- Closes one armature slot after winding, so that no wire leaves through the slot's mouth or touches the steel there.
- Slot, measured from the armature's axis: the tooth tips form a roof at 40.5 mm radius, open in the middle by a 3 mm mouth.
- Liner: a U of insulating paper, open under the roof. Its inner faces are 10.5 mm apart at the roof and close in by 0.4 mm per mm of depth. It is 137 mm long, 4.5 mm past the core at each end.
- Wires: 36 of 1.18 mm, at 90 V DC. The wedge is slid in from the end over them.
- Load at 1,925 rpm: 0.048 kg × 0.034 m × (202 rad/s)² = 67 N outward, spread over the length.
- Heat: insulation class F, 155 °C; dipped in varnish and baked.
- Sixteen slots a motor make 48,000 a year.

The liner is open just where the wires are thrown, so the wedge has to be both lid and insulation. A flat strip would leave a seam at each edge, with a wire right beside the tooth. This wedge is a channel: its legs reach 3.5 mm down inside the liner, and any path from wire to steel must go round them.

The back and legs are 0.8 mm thick. Along the core, only the 3 mm mouth is unsupported. The pressure is 67 N / (137 × 8.4 mm) = 0.058 MPa, so the back bends with 0.75 × 0.058 × (3 / 0.8)² = 0.6 MPa. The thin section leaves the slot to the copper.

It is as long as the liner, 137 mm, so the lap continues to where the wires turn out of the slot.

The section is constant, so the wedge is sawn from pultruded glass polyester of class F. Its fibres run lengthwise and keep it straight as it is pushed in.

At the roof the wedge is 10.3 mm wide and the room in the liner 10.5 mm, which leaves 0.1 mm of play at each flank. A wedge as wide as the room would have none to slide in: a section slightly over size, or an uneven stack of laminations, would jam it or tear the paper. The gap is far too narrow for a 1.18 mm wire to slip in beside a leg.

The model, in build123d:

```python
"""Slot wedge."""

from math import cos, pi, sin, tan
from build123d import *

CORE_D = 88
CORE_L = 128
SLOTS = 16
TOOTH_W = 5
SLOT_ROOT = 29
SLOT_ROOF = 40.5
SLOT_R = SLOT_ROOT * sin(pi / SLOTS) - TOOTH_W / 2
LINER_T = 0.25
LINER_OUT = 3
WEDGE_T = 0.8
WEDGE_H = 3.5
WEDGE_PLAY = 0.1  # at each flank, to slide in the liner
INSULATOR_T = 1.5
SLOT_L, WEDGE_R = CORE_L + 2 * (INSULATOR_T + LINER_OUT), SLOT_ROOF - WEDGE_T


def slot_flank(inset, top):
    """A slot's flank along its parallel tooth, from the round bottom outward; the slot lies along +x and is drawn in by inset."""
    radius, lean = SLOT_R - inset, pi / SLOTS
    x, y = SLOT_ROOT - radius * sin(lean), radius * cos(lean)
    return (x, y), (top, y + (top - x) * tan(lean))


def slot(inset, top):
    (x, y), (_, wide) = slot_flank(inset, top)
    with BuildSketch() as section:
        with BuildLine():
            Polyline((x, -y), (top, -wide), (top, wide), (x, y))
            ThreePointArc((x, y), (SLOT_ROOT - SLOT_R + inset, 0), (x, -y))
        make_face()
    return section.sketch


def wedge_section():
    """A channel whose legs lap down inside the liner."""
    with BuildSketch() as section:
        add(slot(LINER_T + WEDGE_PLAY, SLOT_ROOF))
        add(slot(LINER_T + WEDGE_PLAY + WEDGE_T, WEDGE_R), mode=Mode.SUBTRACT)
        Rectangle(2 * (SLOT_ROOF - WEDGE_H), CORE_D, mode=Mode.SUBTRACT)
    return section.sketch


with BuildPart() as wedge:
    extrude(wedge_section(), amount=SLOT_L / 2, both=True)

result = wedge.part
```
